- Carries the shoulder motor of a robot arm on a cast aluminium cheek and lets its belt be tensioned.
- Datum: the motor's axis, at the cheek's machined seat; x forward, z up.
- Motor: 2.9 kg, 80 mm square flange in the plane of the seat, 70 mm pilot, four clearance holes for M6 on a 90 mm circle at 45°. Its body passes inward through an 85 mm window in the cheek.
- The cheek has M5 tapped holes at (54, -26), (53, 17) and (-14, 50).
- The driven pulley lies 127.5 mm away at 61° from x. The motor must move 2 mm each way along that line.
- The motor's pulley begins 7 mm outside the seat and is 52 mm across its flange. Its belt is 15 mm wide and begins 12 mm outside the seat.
- The belt pulls the shaft with about 210 N, 20 mm outside the seat. Peak torque 4 N m.
- Dry space under a cover. 1,000 a year.

The pulley is smaller than the plate's 70 mm pilot hole, so it can't touch the plate. The belt crosses the plate, so the plate must be thinner than 12 mm. At 6 mm it leaves 6 mm to the belt and gives the M6 motor screws one diameter of thread. The flange has clearance holes, so the threads must be in the plate, and in steel.

It is a flat piece of S235, laser cut and zinc plated. A laser edge isn't true enough to centre a motor, so the pilot hole is cut at 69 mm and bored to 70.

Three slots, 5.5 mm wide, run at 61°, parallel to the line between the pulleys, and give 2 mm each way. M5 screws at 8 kN hold 3 × 8 × 0.15 = 3.6 kN by friction, far above the belt's 210 N. They need hardened washers, 10 mm across and 1 mm thick: these press on the slots' edges with 300 MPa, where bare heads would sink in at 600.

The outline is a convex band round the flange's corners and the three ears, each R11, which leaves 6 mm of steel beyond a slot's end.

The part in OpenSCAD (millimetres):

```openscad
/* J2 motor plate. The origin is on the motor's axis, in the plate's outer face; x points forward, y up and z inward, to the cheek's seat at z = 6. */

$fn = 96;
eps = 0.01;

LEAD = 0.5;  // lead-in chamfers
CLEAR = 5.5;  // M5 screws in the slots

// motor
FRAME = 80;
PILOT = 70;
CIRCLE = 90;
SCREW = 6;

BELT_SLACK = 2;  // each way in the motor plates' slots
J2_BELT_WAY = 61;  // from the motor to the reducer
J2_PLATE_T = 6;
J2_EARS = [[54, -26], [53, 17], [-14, 50]];

// The convex band round the flange's corners and the ears.
module plate_outline() {
    corner = FRAME * 3 / 8;
    hull() {
        for (x = [-corner, corner], y = [-corner, corner])
            translate([x, y]) circle(r = FRAME / 8 + 1);
        for (p = J2_EARS)
            translate(p) circle(r = 3 + FRAME / 10);
    }
}

// A slot along the belt's way, for tensioning.
module slot() {
    rotate(J2_BELT_WAY)
        hull()
            for (x = [-BELT_SLACK, BELT_SLACK])
                translate([x, 0]) circle(d = CLEAR);
}

module motor_holes() {
    for (k = [0 : 3])
        rotate(45 + 90 * k)
            translate([CIRCLE / 2, 0]) circle(d = SCREW);
}

difference() {
    linear_extrude(height = J2_PLATE_T)
        difference() {
            plate_outline();
            for (p = J2_EARS)
                translate(p) slot();
            motor_holes();
        }

    // motor pilot
    rotate_extrude($fn = 192)
        polygon([
            [0, -eps],
            [PILOT / 2, -eps],
            [PILOT / 2, J2_PLATE_T - LEAD],
            [PILOT / 2 + LEAD + eps, J2_PLATE_T + eps],
            [0, J2_PLATE_T + eps]
        ]);
}
```
